- The belly of a small drone: it closes the battery tunnel, carries both rear arm hinges and houses a camera board.
- Datum: centreline, midway between the rotor pairs, ground level; y aft, z up, mm.
- Middle shell: meets it at z 22.1, half-width 20.5, y −34.7 to 51.5, bulging to 32.4 at the hinges. Screw bosses at (±20.5, 21.2), (±20.5, 40.4) and (±16.3, −30.1).
- Rear arms: ring 10.2 across, bore 6.4, z 15.0 to 21.8, axis at (±27.3, 30.8). They open 30° aft of square and fold 117° forward. A square heel, its face 0.8 inboard of the axis, reaches 9.9 beside it on the tail side.
- Hinge retainers: screwed at z 21.9, at (±20.5, 26.8) and (±20.5, 34.7). Each pawl slides inboard from the axis; its spring ends 12.9 from it.
- Camera board: 24 × 36.8, top at z 17.2, screws at (0, −24) and (0, 7), reached from below.
- Belly cover: 25.6 × 44.1, y −32.3 to 11.8, fits up into the camera board's bay to z 14.0, held by the same two screws.
- Battery: slides past at z 22.3.
- Battery plug: 13.6 wide, y −33.2 to −27.6, underside at z 22.15; this part keeps it from dropping out.
- Leads: plugs of up to 7 × 2.8 pass between tunnel and bay at (±10.1, −28.2).
- Canopy screws: two, heads 3.2 across, driven up through the belly at (±9, 46.6) with the battery out.
- Knocks: 10 N up at 94 from a hinge; 10 N sideways at 87, opening the arm.
- 100,000 a year.

Most of this piece is decided at the hinges. Each has a round seat with a 6.2 mm stub, 1.7 mm high, for the 6.4 mm bore of the arm's ring. A block beside it guides the pawl, with a ramp that squeezes the spring as it is pushed down.

The sideways knock is the hard case. It makes 10 N × 87 mm = 0.87 N·m, and the heel meets its stop about 8 mm from the axis, so the stop sees about 110 N. A free-standing wall would snap off; this one is 1.6 mm thick and stands between two screw bosses.

The camera board sits in a bay that opens downward. The bay's ceiling is also the tunnel's floor, and two rails carry the battery behind it. Seven slots vent the belly there.

ABS, moulded with 1.2 mm walls, suits the volume and takes paint. The hinges, bosses and rails are drawn upward and the bay downward, so there are no slides.

The part in CadQuery (millimetres):

```python
"""Lower shell. The lower shell, with the seats of the rear hinges."""

import math
import cadquery as cq

WALL = 1.2
DRAFT = 1.0
DEEP_DRAFT = 0.6
PLAY = 0.2
BELLY = 12.5
KEEL = 22.1
TRUNK_X, TRUNK_FRONT, WAIST, TAIL, TAIL_R = 20.5, -35, 3, 51.5, 2.5
BLISTER = [(TRUNK_X, 15.5, 3), (32.4, 22.4, 2), (32.4, 36.5, 2), (TRUNK_X, 46.5, 1)]
SILL_PROUD = 0.9
MOTOR_X, MOTOR_Y, REAR_Z, SWEEP = 100, 78.5, 11.5, 30
ARM_W = 9.8
ROOT_Z = 3.5
ROOT_TOP = 10.3
RING_D = 10.2
REAR_PIVOT, REAR_FOLD = (-86.8, 5), 117
STUB_D = 6.2
STUB_BORE = 4
STUB_H = 1.7
END_PLAY = 0.1
RING_FLOOR, RING_MIDDLE, RING_ROOF = ROOT_Z - END_PLAY, (ROOT_Z + ROOT_TOP) / 2, ROOT_TOP + END_PLAY
EAR_R = 7.9
EAR_ANGLE = 150
HEEL, STOP_T, STOP_SPAN = 0.8, 1.6, (6.5, 11.5)  # a rear arm's heel and the wall that stops it: behind the hinge's axis, thickness, beside the axis
PAWL_W, PAWL_NOSE, PAWL_FORK, PAWL_END, PAWL_TRAVEL = 3, 5.9, 7.3, 10.4, 0.95  # along the pawl's guide, from the hinge's axis
SPRING_D = 2.9
SPRING_FITTED = 5.6
SPRING_LEAD = 1.2  # the ramp that squeezes the spring on its way in
REAR_PAWL = 210
PILOT, CLEAR, RECESS, BOSS = 1.35, 1.95, 3.7, 3.8
POSTS = [(22, -50.5), (9, 46.6)]
KEEL_SCREW, HINGE_SCREW = (16.3, -30.1), (TRUNK_X, 9.6)  # HINGE_SCREW: x, and how far before and behind a rear hinge
BAY, RAIL_X = (13, -32.5, 12), (13.1, 14.3)
VIDEO_Z = 16.4
BOARD_T = 0.8
VIDEO_SCREWS = [(0, -24), (0, 7)]
BAY_WAY = (8.4, 11.8, -32.2, -24.2)


def tan(degrees):
    return math.tan(math.radians(degrees))


def polar(r, degrees, about=(0, 0)):
    return about[0] + r * math.cos(math.radians(degrees)), about[1] + r * math.sin(math.radians(degrees))


def both(half):
    """A whole outline from its +x half."""
    return [*half, *((-p[0], *p[1:]) for p in reversed(half) if p[0])]


def sides(*spots):
    return [(s * x, *rest) for x, *rest in spots for s in (1, -1)]


def paired(shape):
    return [shape, shape.mirror("YZ")]


def rect(x0, x1, y0, y1, r=0):
    return [(x0, y0, r), (x1, y0, r), (x1, y1, r), (x0, y1, r)]


def corners(points):
    """Each corner of a closed outline: its place, the ways to its neighbours, its mitre inward, and whether it is convex."""
    at = [cq.Vector(p[0], p[1], 0) for p in points]
    turn = math.copysign(1, sum(a.cross(b).z for a, b in zip(at, at[1:] + at[:1])))
    for before, here, after in zip(at[-1:] + at[:-1], at, at[1:] + at[:1]):
        a, b = (before - here).normalized(), (after - here).normalized()
        m, n = cq.Vector(a.y, -a.x, 0) * turn, cq.Vector(-b.y, b.x, 0) * turn
        yield here, a, b, (m + n) * (1 / (1 + m.dot(n))), b.cross(a).z * turn > 0


def inset(points, by):
    """The outline moved inward; its corner radii follow."""
    radii = [p[2] if len(p) > 2 else 0 for p in points]
    return [(*(here + mitre * by).toTuple()[:2], r and max(r - by * (1 if convex else -1), 0.2))
            for (here, _, _, mitre, convex), r in zip(corners(points), radii)]


def outline(points, level):
    """A closed wire of lines and corner arcs through (x, y, radius)."""
    marks = []
    for (here, a, b, _, _), p in zip(corners(points), points):
        r, half = p[2] if len(p) > 2 else 0, math.acos(a.dot(b)) / 2
        spots = [here + a * (r / math.tan(half)), here + (a + b).normalized() * (r / math.sin(half) - r),
                 here + b * (r / math.tan(half))] if r else [here]
        marks.append([(v.x, v.y) for v in spots])
    path = cq.Workplane("XY", origin=(0, 0, level)).moveTo(*marks[0][0])
    for k, mark in enumerate(marks):
        if k:
            path = path.lineTo(*mark[0])
        if len(mark) == 3:
            path = path.threePointArc(mark[1], mark[2])
    return path.close().val()


def stack(layers):
    """A solid ruled through (outline, level) layers."""
    return cq.Solid.makeLoft([outline(points, level) for points, level in layers], True)


def prism(points, start, end, draft=DRAFT):
    """The outline at start, drawn to end; it narrows on the way by the draft."""
    return stack([(points, start), (inset(points, abs(end - start) * tan(draft)), end)])


def post(at, d, start, end, draft=DEEP_DRAFT):
    """A round boss or core pin, d across at start, narrowing toward end."""
    base, way = cq.Vector(at[0], at[1], start), cq.Vector(0, 0, math.copysign(1, end - start))
    length = abs(end - start)
    if draft:
        return cq.Solid.makeCone(d / 2, d / 2 - length * tan(draft), length, base, way)
    return cq.Solid.makeCylinder(d / 2, length, base, way)


def pilot(at, d, start, end):
    """The hole for a thread-forming screw, with a lead-in at start."""
    way = math.copysign(1, end - start)
    return post(at, d + 0.05, start, end, 0.55).fuse(post(at, d + 0.7, start - 0.05 * way, start + 0.6 * way, 35))


def slot(x, y, length, width):
    """The outline of a vent along y."""
    return rect(x - width / 2, x + width / 2, y - length / 2, y + length / 2, width * 0.4)


def stations(start, end, count):
    return [start + (end - start) * k / (count - 1) for k in range(count)]


def keel_plan():
    x, y, r = BLISTER[0]
    return both([(TRUNK_X - 0.3, TRUNK_FRONT + 0.3, 2.5), (TRUNK_X - 0.1, WAIST, 0), (x + SILL_PROUD, y + 0.5, r), *BLISTER[1:], (TRUNK_X, TAIL, TAIL_R)])


def hinge_at():
    """Where the left rear arm's hinge axis lies."""
    arm = cq.Location((MOTOR_X, MOTOR_Y, REAR_Z), (0, 0, 1), SWEEP)
    return (arm * cq.Location((REAR_PIVOT[0], -REAR_PIVOT[1], 0))).toTuple()[0][:2]


def pawl_place():
    """The middle of the left rear hinge's ring, with x along the pawl's guide."""
    return cq.Location((*hinge_at(), REAR_Z + RING_MIDDLE), (0, 0, 1), SWEEP - REAR_PAWL)


def ears():
    return [polar(EAR_R, SWEEP + 180 - REAR_PAWL + a, hinge_at()) for a in (EAR_ANGLE, -EAR_ANGLE)]


def hinge_screws():
    """The two screws that tie the lower shell to the middle shell at the left rear hinge."""
    return [(HINGE_SCREW[0], hinge_at()[1] + way * HINGE_SCREW[1]) for way in (1, -1)]


def root_slots():
    """The gaps that the rear arms' roots swing through; their ends are the stops."""
    at, half = hinge_at(), ARM_W / 2 - 0.02
    first, last = SWEEP - REAR_FOLD, SWEEP
    a, b = polar(half - REAR_PIVOT[1], first - 90, at), polar(half + REAR_PIVOT[1], last + 90, at)
    plan = [polar(1, first, a), polar(20, first, a), polar(28, (first + last) / 2, at), polar(20, last, b), polar(1, last, b)]
    floor = REAR_Z + ROOT_Z - PLAY
    return paired(prism(plan, floor, floor + 8, -DEEP_DRAFT))


def pawl_guide(root):
    """The block that guides the left hinge's pawl and seats its spring, standing on the level root."""
    half = PAWL_W / 2 + 1.3
    return prism(rect(PAWL_NOSE - 0.3, PAWL_FORK + SPRING_FITTED + SPRING_LEAD + 0.8, -half, half), root - REAR_Z - RING_MIDDLE, ROOT_TOP - RING_MIDDLE - 0.1,
                 DEEP_DRAFT).moved(pawl_place())


def pawl_slot():
    """The room in that block; a step at its far end stops the pawl and carries the spring, and a ramp leads the spring in."""
    half, floor, seat = PAWL_W / 2 + 0.1, RING_FLOOR - RING_MIDDLE, PAWL_FORK + SPRING_FITTED - 0.03
    room = prism(rect(RING_D / 2 + 0.1, seat + SPRING_LEAD, -half, half), floor, 0.3 - floor, -DEEP_DRAFT)
    ramp = (floor, 0), (SPRING_D / 2, 0), (-floor, SPRING_LEAD + 0.1)
    back = stack([(rect(seat + (z - floor) * tan(DEEP_DRAFT) + lead, 20, -3, 3), z) for z, lead in ramp])
    step = prism(rect(PAWL_END + PAWL_TRAVEL, 15, -3, 3), floor, -SPRING_D / 2 - 0.05, DEEP_DRAFT)
    return room.cut(back, step).moved(pawl_place())


def on_both_sides(shapes):
    return [shape for left in shapes for shape in paired(left)]


def keel_room(wall):
    return prism(inset(keel_plan(), wall), KEEL, BELLY + wall, 1.5)


def bay(wall=0.0):
    """The video bay in the belly; its ceiling is the floor of the battery tunnel."""
    return prism(inset(rect(-BAY[0], *BAY, 1.5), -wall), BELLY + wall / 2 - 0.1, KEEL - WALL + wall, DRAFT)


def keel_recesses():
    hinges = [post(at, RECESS, BELLY - 0.1, BELLY + 1.3, 0) for at in sides(*hinge_screws())]
    return hinges + [post(at, RECESS + 0.2, BELLY - 0.1, KEEL - WALL) for at in sides(KEEL_SCREW)]


def heel_stop():
    """The wall between two screw bosses that the left rear arm's heel meets."""
    place = cq.Location((*hinge_at(), 0), (0, 0, 1), SWEEP)
    face = (ROOT_Z + REAR_Z + ROOT_Z - BELLY - 1) * tan(DEEP_DRAFT) - HEEL
    return prism(rect(face - STOP_T, face, *STOP_SPAN), BELLY + 1, REAR_Z + ROOT_TOP - 0.1, DEEP_DRAFT).moved(place)


def group(shapes):
    return cq.Workplane("XY").newObject(shapes)


floor, seat, hinge = REAR_Z + RING_FLOOR, REAR_Z + RING_ROOF, hinge_at()

keel = cq.Workplane(obj=prism(keel_plan(), KEEL, BELLY, 1.5)).faces("<Z").edges().fillet(0.9)
keel = keel.cut(group([keel_room(WALL), *root_slots()]))

left = [post(hinge, RING_D - 1.4, BELLY + 1, floor, 3), post(hinge, STUB_D, floor, floor + STUB_H, 0), post(KEEL_SCREW, RECESS + 2.8, BELLY + 1, KEEL)]
left += [post(at, BOSS + 0.1, BELLY + 1, seat) for at in ears()] + [heel_stop()]
left += [boss for at in hinge_screws() for boss in (post(at, RECESS + 2.2, BELLY + 1, floor - PLAY, 3), post(at, BOSS + 0.1, floor - PLAY, KEEL))]
left.append(prism(rect(*RAIL_X, BAY[2], TAIL - 0.8), BELLY + 1, KEEL, DEEP_DRAFT))  # a rail for the battery
keel = keel.union(group([bay(WALL), *on_both_sides([*left, pawl_guide(BELLY + 1)])]))
keel = keel.cut(group([bay()]))
keel = keel.union(group([post(at, BOSS + 0.2, KEEL - 1, VIDEO_Z + BOARD_T) for at in VIDEO_SCREWS]))

left = [post(hinge, STUB_BORE, floor + STUB_H + 0.1, BELLY + WALL), pawl_slot(), post(POSTS[1], RECESS + 0.7, BELLY - 1, BELLY + 2, 0)]
left += [post(at, CLEAR + 0.2, KEEL + 0.1, BELLY) for at in (*hinge_screws(), KEEL_SCREW)] + [pilot(at, PILOT, seat, seat - 6) for at in ears()]
keel = keel.cut(group(on_both_sides(left) + keel_recesses()))
keel = keel.cut(group([pilot(at, PILOT, VIDEO_Z + BOARD_T, KEEL - 0.95) for at in VIDEO_SCREWS]))
keel = keel.cut(group([prism(slot(x, 29, 22, 1.4), BELLY - 1, BELLY + 2, 0) for x in stations(-9, 9, 7)]))
keel = keel.cut(group(paired(prism(rect(*BAY_WAY, 0.4), KEEL - 2, KEEL + 1, 0))))

result = keel
```
